- Surrounds the touch display on a cleaning robot's handle, and is the face that users see and touch.
- Datum: rear face of the back plate, in its middle; z toward the viewer.
- Display module: 264 × 158 mm, from z 3 to z 21.4. Its visible area is 257 × 145 mm, in the middle.
- Back plate: 287.8 × 177.8 mm with 10.9 mm corners, from z 0 to z 3. It carries the display and has 3.4 mm holes at x ±138, y ±70 for joining this part from behind.
- No fastener may show in front.
- Outer limit: 310 × 200 × 30 mm.
- Indoors, wiped with mild cleaner, bumped now and then. 300 sets a year.

A thin open box with screw bosses and no visible fixings suits a moulding. White ABS takes knocks and wiping. At 300 a year the tool must stay simple, so every feature opens along one axis, and there are no slides.

The outside is 294 × 184 × 24.4 mm with 2° of draft and 2.5 mm walls. That leaves 0.5 to 0.6 mm round the back plate, and 0.5 mm between the front wall and the display. The moulding's depth and the module's thickness can each be 0.1 to 0.2 mm out, so up to 0.4 mm together. A frame 24 mm deep would leave a gap of only 0.1 mm, and the screws could then pull it onto the glass. The window overlaps the module by about 3.5 mm at the sides and 6.5 mm above and below, which hides its edges.

Four bosses stand in the gap beside the display. Each has a 2.4 mm hole, 19.4 mm deep, for a 2.9 × 9.5 tapping screw that enters 6.5 mm past the back plate. They stand free of the side walls. A hole 7.2 mm deep would do for the screw, but beyond it the bosses would be solid and 6.4 mm thick where they meet the 2.5 mm front wall, and would leave four sink marks in the face that users see. So the holes run on to 2 mm from the front face, which leaves rings about 2.2 mm thick; a fine texture on the face hides the faint marks that these can still make. The plastic enters by a wide gate at the rim.

The part in build123d (millimetres):

```python
"""Screen frame."""

import math
from build123d import *

SIDES = {"right": -1, "left": 1}
BOTH = tuple(SIDES.values())
SHEET = 3


def tan(degrees):
    return math.tan(math.radians(degrees))


def pairs(x, *ys):
    """Points on both sides of the centre line."""
    return [(s * x, y) for s in BOTH for y in ys]


MOULD_WALL = 2.5
MOULD_DRAFT = 2
SCREEN = (294, 184, 24.4)  # its front wall stands 0.5 clear of the display
SCREEN_CORNER = 14
DISPLAY_VIEW = (257, 145)
SCREEN_SCREWS = pairs(138, -70, 70)


def rounded(width, height, corner, plane=Plane.XY, centre=(0, 0)):
    with BuildSketch(plane) as sketch:
        with Locations(centre):
            RectangleRounded(width, height, corner)
    return sketch.sketch


def discs(diameter, plane=Plane.XY, points=((0, 0),), bore=0):
    with BuildSketch(plane) as sketch:
        with Locations(*points):
            Circle(diameter / 2)
            if bore:
                Circle(bore / 2, mode=Mode.SUBTRACT)
    return sketch.sketch


def level(z):
    return Plane.XY.offset(z)


def drafted(width, length, corner, height, draft, edge=0, plane=Plane.XY, centre=(0, 0)):
    """A round-cornered block that narrows upward, with a rounded top edge."""
    lean = height * tan(draft)
    with BuildPart() as block:
        extrude(rounded(width, length, corner), height, taper=draft)
        if edge:
            fillet(block.edges().group_by(Axis.Z)[-1], min(edge, corner - lean - 0.5))
    return plane.location * Pos(*centre) * block.part


def screen_body(inset):
    width, height, depth = SCREEN
    return drafted(width - 2 * inset, height - 2 * inset, SCREEN_CORNER - inset, depth - inset, MOULD_DRAFT, 4 - inset)


with BuildPart() as frame:
    add(screen_body(0))
    add(screen_body(MOULD_WALL), mode=Mode.SUBTRACT)
    extrude(rounded(*DISPLAY_VIEW, 3, level(SCREEN[2] - 4)), 5, taper=3, mode=Mode.SUBTRACT)
    with Locations(*[(x, y, SHEET) for x, y in SCREEN_SCREWS]):
        Cone(2.9, 3.2, SCREEN[2] - SHEET - 1, align=(Align.CENTER, Align.CENTER, Align.MIN))
    # The holes run on to 2 mm from the face, so that the bosses don't sink it.
    extrude(discs(2.4, level(SHEET), SCREEN_SCREWS), SCREEN[2] - SHEET - 2, taper=0.6, mode=Mode.SUBTRACT)

result = frame.part
```
